A toy car pushes a 40 mm table-tennis ball with a fork, and this part is the fork's outer end, one on each side. Positions are from the car's centre line (x outward) and the fork's rear row of holes (y forward).

- It hangs under another beam by two pins, at (36.8, 6.4) and (41.6, 12.8) mm.
- The pins are 4.8 mm thick and need 4.9 mm bores, 7.9 mm deep, with counterbores 6.2 x 0.8 mm on both faces.
- The pushed ball lies on the centre line, its front at y = 43 mm.
- The two ends should reach at least 10 mm past the ball and leave a mouth 55 to 70 mm wide, so that the ball enters easily but is guided in turns.
- The front end stays within y = 80 mm and takes 2 N in any direction.
- Pupils reuse it with other blocks on an 8 mm grid.
- One mould for left and right. 40,000 a year.

The pins fix the direction of the rear leg, which runs outward. The front leg must turn back toward the ball, so the beam is bent, and moulded in ABS.

A bend of 53.13 degrees is that of a 3-4-5 triangle. The front leg has six holes counting the one at the bend, so it is five pitches long, and its last hole lies 24 and 32 mm from the bend: back on the grid. This leg toes in by 16 degrees. It ends at y = 61 mm, 18 mm past the ball, and the mouth is 63 mm wide.

Counterbores on both faces let the same beam be turned over for the other side. The end holes are crosses for block axles.

The inside of the bend has a 4 mm radius. Pockets from both faces keep the walls near 1.1 mm. With 2 N acting 49 mm from the nearer pin, those side walls alone see about 4 MPa.

CAD program (FreeCAD, mm):

```python
"""Tip beam, as it lies on the car's left, z up from its underside.
The origin is the hole at the bend, which is at (46.4, 19.2) on the car; the rear leg is drawn along x, but on the car it runs outward at 53.13 degrees to x."""

import math
import FreeCAD as App
import Part
from FreeCAD import Vector

DRAFT = 0.5
LEAN = math.tan(math.radians(DRAFT))
PITCH, BEAM_W, BEAM_H, BORE_D, COUNTERBORE_D, COUNTERBORE_H, CROSS_ARM = 8, 7.4, 7.9, 4.9, 6.2, 0.8, 1.9
BEAM_WALL, BEAM_EDGE_R, POCKET_L, POCKET_H, POCKET_RIM_R, CHANNEL_W = 1.1, 0.2, 2.2, 3, 3.45, 3.6
BEND_BLEND_R = 4
BORE_WAIST = 4.5  # where the two core pins of a bore meet
BEND = math.degrees(math.atan2(4, 3))  # the 3-4-5 bend that brings the holes back on the grid
UP = Vector(0, 0, 1)


def polar(r, angle):
    return r * math.cos(math.radians(angle)), r * math.sin(math.radians(angle))


def run_of_holes(start, angle, count):
    return [Vector(*start) + Vector(*polar(k * PITCH, angle)) for k in range(count)]


def bent_runs(second_leg):
    """Four holes along x that end at the origin, then the second leg."""
    return [run_of_holes((-3 * PITCH, 0), 0, 4), run_of_holes((0, 0), -BEND, second_leg)]


TIP_BEAM_RUNS = bent_runs(6)


def placed(at, angle):
    return App.Placement(at, App.Rotation(UP, angle))


def between(a, b):
    return placed((a + b) / 2, math.degrees(math.atan2(b.y - a.y, b.x - a.x)))


def half_section(at, angle, back=0):
    """Upright section from the beam's midline out to its drafted wall, with the top edge rounded."""
    z = BEAM_H - BEAM_EDGE_R
    x = BEAM_W / 2 - z * LEAN - BEAM_EDGE_R / math.cos(math.radians(DRAFT))
    arc = []
    for turn in (DRAFT, (DRAFT + 90) / 2, 90):
        dx, dz = polar(BEAM_EDGE_R, turn)
        arc.append(Vector(x + dx, 0, z + dz))
    sides = Part.makePolygon([arc[2], Vector(-back, 0, BEAM_H), Vector(-back, 0, 0), Vector(BEAM_W / 2, 0, 0), arc[0]])
    face = Part.Face(Part.Wire([Part.Arc(*arc).toShape()] + sides.Edges))
    return face.transformed(placed(at, angle).toMatrix())


def beam_body(runs):
    start, bend, end = runs[0][0], runs[0][-1], runs[1][-1]
    # inside the bend
    blend_offset = BEAM_W / 2 + BEND_BLEND_R
    setback = blend_offset * math.tan(math.radians(BEND / 2))
    blend_start = bend - Vector(setback, 0, 0)
    blend_end = bend + Vector(*polar(setback, -BEND))
    blend_centre = blend_start - Vector(0, blend_offset, 0)
    pieces = [
        half_section(start, 90).revolve(start, UP, 180),
        half_section(start, 90).extrude(bend - start),
        half_section(bend, 90 - BEND).revolve(bend, UP, BEND),
        half_section(bend, 90 - BEND).extrude(end - bend),
        half_section(end, -90 - BEND).revolve(end, UP, 180),
        half_section(blend_end, -90 - BEND).extrude(end - blend_end),
        # reaches past the midline, to fill the bend up to its hole
        half_section(blend_end, -90 - BEND, back=3).revolve(blend_centre, UP, BEND),
        half_section(start, -90).extrude(blend_start - start),
    ]
    return pieces[0].multiFuse(pieces[1:]).removeSplitter()


def rectangle(length, width, r, z):
    x, y = length / 2 - r, width / 2 - r
    centres = [Vector(x, y, z), Vector(-x, y, z), Vector(-x, -y, z), Vector(x, -y, z)]
    if r == 0:
        return Part.makePolygon(centres + centres[:1])
    arcs = [[c + Vector(*polar(r, 90 * i + turn)) for turn in (0, 45, 90)] for i, c in enumerate(centres)]
    edges = []
    for arc, following in zip(arcs, arcs[1:] + arcs[:1]):
        edges.append(Part.Arc(*arc).toShape())
        edges.append(Part.LineSegment(arc[2], following[0]).toShape())
    return Part.Wire(edges)


def tapered_block(place, length, width, z, height, taper, r=0):
    """Block that narrows from level z on; a negative height goes down."""
    inset = abs(height) * math.tan(math.radians(taper))
    block = Part.makeLoft([
        rectangle(length, width, r, z),
        rectangle(length - 2 * inset, width - 2 * inset, max(r - inset, 0), z + height),
    ], True, True)
    return block.transformed(place.toMatrix())


runs = TIP_BEAM_RUNS
holes = runs[0] + [hole for run in runs[1:] for hole in run[1:]]
crosses = [placed(holes[0], 0), placed(holes[-1], -BEND)]

part = beam_body(runs)
for z, way, reach in ((0, 1, BORE_WAIST), (BEAM_H, -1, BEAM_H - BORE_WAIST)):
    level = Vector(0, 0, z)
    direction = Vector(0, 0, way)

    pockets = Part.makeCompound([
        tapered_block(between(a, b), POCKET_L, BEAM_W - 2 * BEAM_WALL, z, way * POCKET_H, DRAFT)
        for run in runs for a, b in zip(run, run[1:])
    ])
    rims = [
        Part.makeCone(POCKET_RIM_R, POCKET_RIM_R + POCKET_H * LEAN, POCKET_H, hole + level, direction)
        for hole in holes
    ]
    part = part.cut(pockets.cut(rims))

    # the channel ends inside the counterbores
    part = part.cut([
        tapered_block(between(run[0], run[-1]), (run[-1] - run[0]).Length, CHANNEL_W,
                      z, way * COUNTERBORE_H, 2 * DRAFT)
        for run in runs
    ])
    counterbore_r = COUNTERBORE_D / 2
    counterbore_floor_r = counterbore_r - COUNTERBORE_H * math.tan(math.radians(2 * DRAFT))
    part = part.cut([
        Part.makeCone(counterbore_r, counterbore_floor_r, COUNTERBORE_H, hole + level, direction)
        for hole in holes
    ])

    part = part.cut([
        Part.makeCone(BORE_D / 2 + reach * LEAN, BORE_D / 2, reach, hole + level, direction)
        for hole in holes[1:-1]
    ])
    for cross in crosses:
        for size in ((BORE_D, CROSS_ARM), (CROSS_ARM, BORE_D)):
            length, width = (v + 2 * reach * LEAN for v in size)
            part = part.cut(tapered_block(cross, length, width, z, way * reach, DRAFT, 0.4 + reach * LEAN))

result = part.removeSplitter()
Part.show(result)
```
